- A robot's wrist fork has a shallow pocket in each side, one with gears in oil and one with cables. Each is closed by a cast cover, 10 mm thick at its flat rim, and this part seals the joint.
- Datum: the wrist axis, with x toward the arm.
- Fork and cover share an outline: the line a belt takes round a circle of 126 mm radius at (0, 0) and two of 38 mm radius at (190, ±68).
- The pocket's wall is 13 mm thick at the joint.
- M5 screws at (−103.3, ±59.1), (−1.4, ±119), (121.6, ±106.6) and (221, ±61.8).
- Splashing gear oil on one side, hose water outside; IP67 wanted.
- One pattern should serve both sides: 800 pieces a year.

The screws stand about 124 mm apart, so the seal must keep its pressure well away from them. The stiff cover helps, and I add a soft, fairly thick sheet: nitrile of 50 Shore A, 2 mm, squeezed to 1.6 mm. Nitrile stands both gear oil and water.

The outer edge follows the common outline. The inner edge runs parallel to it, 14 mm in, so the band covers the 13 mm wall fully even if it is laid a little askew. The eight 5.5 mm holes lie on the middle of the band and leave 4.2 mm of rubber on either side, enough to seal past each screw.

Outline and holes are symmetric about the x axis, so the same piece turned over fits the other side. One steel-rule die cuts all 800, with nothing to trim.

The part in FreeCAD (millimetres):

```python
"""Wrist gasket."""

import math
import FreeCAD as App
import Part
from FreeCAD import Vector

GASKET = 2
PASS = {3: 3.4, 4: 4.5, 5: 5.5, 6: 6.6, 8: 9, 10: 11, 12: 13.5, 16: 17.5, 20: 22, 24: 26}  # ISO 273 medium
WRIST_R = 126
WRIST_RIM = 14
FORK_ROUNDS = [(0, 0, WRIST_R), (190, -68, 38), (190, 68, 38)]


def polar(radius, angle, centre=(0, 0)):
    return Vector(centre[0] + radius * math.cos(math.radians(angle)), centre[1] + radius * math.sin(math.radians(angle)), 0)


def tangent_angle():
    """Direction from the centres to where the upper straight side touches the rounds."""
    (x1, y1, r1), (x2, y2, r2) = FORK_ROUNDS[0], FORK_ROUNDS[2]
    return math.degrees(math.atan2(y2 - y1, x2 - x1) + math.acos((r1 - r2) / math.hypot(x2 - x1, y2 - y1)))


def bend(circle, start, end, inset=0):
    """An arc on a (u, v, radius) circle, moved inward by inset."""
    u, v, r = circle
    return Part.Arc(*[polar(r - inset, angle, (u, v)) for angle in (start, (start + end) / 2, end)]).toShape()


def rim(inset=0):
    """A closed wire round the fork, moved inward by inset."""
    wrist, low, high = FORK_ROUNDS
    side = tangent_angle()
    arcs = [(wrist, side, 360 - side), (low, -side, 0), (high, 0, side)]
    edges = []
    for (circle, start, end), (following, begin, _) in zip(arcs, [*arcs[1:], arcs[0]]):
        edges.append(bend(circle, start, end, inset))
        edges.append(Part.LineSegment(polar(circle[2] - inset, end, circle[:2]),
                                      polar(following[2] - inset, begin, following[:2])).toShape())
    return Part.Wire(edges)


def along_rim(inset, count):
    """Evenly spaced spots on an outline, symmetric about its long axis."""
    wrist, _, high = FORK_ROUNDS
    side = tangent_angle()
    tip = polar(high[2] - inset, 0, high[:2])
    half = Part.Wire([
        bend(wrist, 180, side, inset),
        Part.LineSegment(polar(wrist[2] - inset, side, wrist[:2]), polar(high[2] - inset, side, high[:2])).toShape(),
        bend(high, side, 0, inset),
        Part.LineSegment(tip, Vector(tip.x, 0, 0)).toShape(),
    ])
    spots = [(round(p.x, 1), round(p.y, 1)) for p in half.discretize(Number=count + 1)[1::2]]
    return spots + [(x, -y) for x, y in spots]


WRIST_COVER_HOLES = along_rim(WRIST_RIM / 2, 8)


def gasket(outside, opening, screw, holes):
    up = Vector(0, 0, GASKET)
    sheet = Part.Face(outside).extrude(up)
    cutters = [Part.Face(opening).extrude(up)]
    cutters += [Part.makeCylinder(PASS[screw] / 2, GASKET, Vector(x, y, 0)) for x, y in holes]
    return sheet.cut(cutters)


result = gasket(rim(), rim(WRIST_RIM), 5, WRIST_COVER_HOLES)
Part.show(result)
```
